This is the bracket that holds a small air cylinder under the beam of a crate gripper. The beam is a flat 12 mm aluminium plate, with holes for two countersunk M6 screws from above, 22 mm either side of the centre line.

Measure from the beam's underside on that line. The cylinder's axis runs 42 mm below, square to the bracket. Its threaded nose is 22 mm across and 22 long, and is held by a nut 30 across flats and 8 thick. The cylinder pushes with up to 295 N.

A flat link passes through between beam and cylinder. It sweeps up to 13 mm either side of centre, 12 to 15 mm below the beam. Side plates stand 62 mm either side. Weight counts, as the gripper hangs at the end of a robot arm. 600 a year.

A flat plate standing on edge is a light way to hold the nose. I laser-cut it from 12 mm 6061-T6, then mill the top edge square, because that edge sets the cylinder's direction. The nose's 22 mm of thread leaves 10 for the 8 mm nut.

The link needs a way through, so the top edge has a notch 30 wide and 19 deep, 4 mm deeper than the link's underside. That leaves two feet, each 14 wide, with an M6 thread in the middle of each.

Thrust at 42 mm makes 295 x 42 = 12,400 N mm, or about 19 MPa across the feet. To keep the joint closed the screws need roughly 3 kN each, well within an M6. The 22.5 mm hole has 11.75 mm of metal up to the notch and 8.75 below. The plate is 58 wide and 62 high, with its lower corners rounded to 18.

CAD program (FreeCAD, mm):

```python
"""Cylinder mount."""

import FreeCAD as App
import Part
from FreeCAD import Vector

PITCH = {3: 0.5, 4: 0.7, 5: 0.8, 6: 1, 8: 1.25, 10: 1.5, 12: 1.75, 16: 2}
BEAM_T = 12
CYLINDER_Z = -54
MOUNT_T = 12
MOUNT_W = 58
MOUNT_SCREW_Y = (-22, 22)
MOUNT_NOTCH = (30, 19)


def tapped(d, depth, point, inward):
    """A blind metric thread, drilled three pitches deeper."""
    core, drilled = round(d - PITCH[d] + 0.001, 1), depth + 3 * PITCH[d]
    thread = Part.makeCylinder(d / 2, depth + 1, point - inward, inward)
    drill = Part.makeCylinder(core / 2, drilled + 1, point - inward, inward)
    tip = Part.makeCone(core / 2, 0, 0.3 * core, point + inward * drilled, inward)
    return thread.multiFuse([drill, tip]).removeSplitter()


def mount_plate():
    """y = 0 is the milled edge that lies against the beam."""
    drop = -BEAM_T - CYLINDER_Z
    low = -drop - 20
    plate = Part.makeBox(MOUNT_W, -low, MOUNT_T, Vector(-MOUNT_W / 2, low, 0))
    corners = [e for e in plate.Edges
               if e.BoundBox.ZLength > MOUNT_T / 2 and abs(e.CenterOfMass.y - low) < 0.01]
    plate = plate.makeFillet(18, corners)
    hole = Part.makeCylinder(22.5 / 2, MOUNT_T + 2, Vector(0, -drop, -1))

    width, depth = MOUNT_NOTCH
    notch = Part.makeBox(width, 2 * depth, MOUNT_T + 2, Vector(-width / 2, -depth, -1))
    corners = [e for e in notch.Edges
               if e.BoundBox.ZLength > MOUNT_T / 2 and e.CenterOfMass.y < 0]
    notch = notch.makeFillet(3, corners)
    return plate.cut(hole).cut(notch)


mount = mount_plate()
for y in MOUNT_SCREW_Y:
    mount = mount.cut(tapped(6, 13, Vector(y, 0, MOUNT_T / 2), Vector(0, -1, 0)))

result = mount.removeSplitter()
Part.show(result)
```
